Under the outer end of a swinging boom hangs a hinge block that carries a tracker. Your stem joins the two and lets the block swivel. 40 a year.

Datum z = 0: your shoulder, which bears up on a friction washer (20 x 29 x 1 mm) under the boom. The boom has a 20 mm bush from z = 1 to 16 and a seat at z = 17. On it lie a washer with 18 mm bore, a disc spring with 16.3 mm bore and an M16 x 1.5 nut, from z = 20.6 to 28.6. The spring gives 3 kN.

The block's top pad is 40 x 64 mm, with a reamed 12 mm centre hole, 9 mm deep. Four M4 screws come up through it on a 32 mm circle at 45° and stand out by 7.3 mm.

A 6 x 14 mm stop pin at 0°, 18 mm from the axis, runs in a 5 mm deep groove under the boom.

About 50 N hangs here, with up to 15 N m of bending. A cable's 7 mm plug must pass. Keep the pad within 20 mm of z = 0.

The stem should be short, since the tracker hangs below it. Its flange is 12 mm thick, which just holds what it must: M4 threads 8.4 mm deep for screws that enter by 7.3 mm, and on the other face a pin hole 8.5 mm deep. The pin then stands out by 5.5 mm, past the washer's rim and into the groove.

The flange is 45 mm across. A pilot of 11.96 mm, 4 mm long, centres it in the block. The 20 mm spindle stops at z = 16.5, below the boom's seat, so that the spring presses on the boom. The M16 thread ends at z = 30. A 9 mm bore passes the plug.

It is turned from C45. The run-out groove, 13.8 mm outside and 9 mm inside, is the weakest section: 15 N m gives 71 MPa and the spring 35 MPa, which this steel bears easily.

The part in CadQuery (millimetres):

```python
"""Top stem."""

import cadquery as cq

FIT = 0.04
LEAD_IN = 0.5
NECK_D = 45
SPINDLE, SWIVEL_BUSH = 20, (23, 16)
STOP_R = 18
STOP_SEAT = 6.03
STOP_GROOVE = 5
STOP_PINS = (24, 14)
TOP_STEM = 12
STEM_PILOT, STEM_CIRCLE, STEM_BOLT = (12, 4), 32, (4, 12)
PITCH = {2.5: 0.45, 3: 0.5, 4: 0.7, 5: 0.8, 6: 1, 8: 1.25, 10: 1.5, 12: 1.75, 16: 1.5, 22: 1.5}  # M16 and M22 are fine pitch


def stud_relief(d, z, way, width=2.65):
    """The run-out of a stud's thread under its shoulder at z: diameter, upper and lower side."""
    return d - 2.2, max(z, z + way * width), min(z, z + way * width)


CABLE_BORE = 4.5
SPINDLE_END = SWIVEL_BUSH[1] + 14
THRUST = (29, 1)
SPINDLE_RELIEF = stud_relief(16, SWIVEL_BUSH[1] + 0.5, 1)


def spindle():
    """The corners of a swivel's hollow spindle, above its shoulder at z = 0"""
    r, bore = (SPINDLE - 0.05) / 2, CABLE_BORE / 2
    d, top, low = SPINDLE_RELIEF
    return [
        (r, 0),
        (r, low - LEAD_IN),
        (r - LEAD_IN, low),
        (d / 2, low),
        (d / 2, top),
        (8, top),
        (8, SPINDLE_END - 0.9),
        (8 - 0.9, SPINDLE_END),
        (bore, SPINDLE_END),
    ]


STOP_OUT = THRUST[1] + STOP_GROOVE - 0.5  # how far a stop pin stands out of its shoulder


def boom_stem_profile(length):
    r, bore = NECK_D / 2, CABLE_BORE / 2
    pilot, end = (STEM_PILOT[0] - FIT) / 2, -length - STEM_PILOT[1]
    return [
        (r, 0),
        *spindle(),
        (bore, end),
        (pilot - LEAD_IN, end),
        (pilot, end + LEAD_IN),
        (pilot, -length),
        (r - 2, -length),
        (r, 2 - length),
    ]


length = TOP_STEM
pin_depth = STOP_PINS[1] - STOP_OUT
bolt_d, bolt_depth = STEM_BOLT[0], 8.4
pitch = PITCH[bolt_d]

# CABLE_BORE is a radius in the spindle's corners
CABLE_R = CABLE_BORE
profile = [(CABLE_R if x == CABLE_BORE / 2 else x, z) for x, z in boom_stem_profile(length)]

body = cq.Workplane("XZ").polyline(profile).close().revolve(360, (0, 0, 0), (0, 1, 0))

# reamed hole for the stop pin
body = (
    body.copyWorkplane(cq.Workplane("XY"))
    .pushPoints([(STOP_R, 0)])
    .circle(STOP_SEAT / 2)
    .cutBlind(-pin_depth)
    .pushPoints([(STOP_R, 0)])
    .circle(round(STOP_SEAT - 0.2, 1) / 2)
    .cutBlind(-(pin_depth + 1))
)

# tapped holes for the foot bolts
result = (
    body.copyWorkplane(cq.Workplane("XY", origin=(0, 0, -length)))
    .polarArray(STEM_CIRCLE / 2, 45, 360, 4)
    .circle(bolt_d / 2)
    .cutBlind(bolt_depth)
    .polarArray(STEM_CIRCLE / 2, 45, 360, 4)
    .circle((bolt_d - pitch) / 2)
    .cutBlind(bolt_depth + 3 * pitch)
)
```
